- Bright, slender spear point for the hand of a desk figure used by children from eight.
- It is glued into a plastic sleeve: bore 2.4 mm, 5 mm deep to a step.
- It may stand up to 20 mm out of the sleeve.
- It must not prick, and must survive a 1 N sideways push at its point.
- 5,000 a year, at low cost; no separate finishing step.

A slender point decides the material. With a 1.2 mm rod standing 14 mm out, 1 N at the point gives 14 N·mm / 0.17 mm³ ≈ 82 MPa at the foot. That breaks common plastics but is light work for metal. The tip is of lead-free stainless steel 1.4305 (303), which with a yield strength of at least 190 MPa bears this more than twice over. It is bright as cut, so it needs no plating, and the whole piece is turned from 4 mm bar.

Nickel silver would be as bright and easier to turn, but it is not fit for a figure that children handle. It holds roughly 7 to 18% nickel, which EU toy rules allow only in stainless steel and in parts that carry current, and the grades made for turning hold lead as well. The steel owes its easy cutting to sulphur instead.

The shank is 2.3 mm in diameter and 5 mm long, which leaves 0.05 mm all round for glue; its end is chamfered to find the bore. Above the sleeve the rod runs at 1.2 mm, swells to 1.6, and meets a 3.4 mm head that tapers over the last 3.8 mm. The point is cut off as a 1.2 mm flat so that it does not prick.

CAD program (CadQuery, mm):

```python
"""Spear tip, turned from lead-free stainless steel 1.4305 (303)."""

import cadquery as cq

SLEEVE_BORE_D = 2.4
SHANK_L, SHANK_PLAY = 5, 0.1  # room for the glue
TIP_ROD_D, TIP_BELLY_D, TIP_POINT_D = 1.2, 1.6, 1.2  # the points are blunted so that they don't prick
SPEAR = [(TIP_ROD_D, 0), (TIP_ROD_D, 4.6), (TIP_BELLY_D, 5.6), (TIP_BELLY_D, 9.8), (3.4, 9.8), (3.4, 10.2), (TIP_POINT_D, 14)]  # diameter, height


def tip_profile(steps):
    """Diameter and height along a tip, from the chamfered end of its shank to its point."""
    shank = SLEEVE_BORE_D - SHANK_PLAY
    return [(shank - 0.6, -SHANK_L), (shank, 0.5 - SHANK_L), (shank, 0), *steps]


profile = tip_profile(SPEAR)
result = (
    cq.Workplane("XZ")
    .polyline([(0, profile[0][1]), *[(d / 2, z) for d, z in profile], (0, profile[-1][1])])
    .close()
    .revolve(360, (0, 0), (0, 1))
)
```
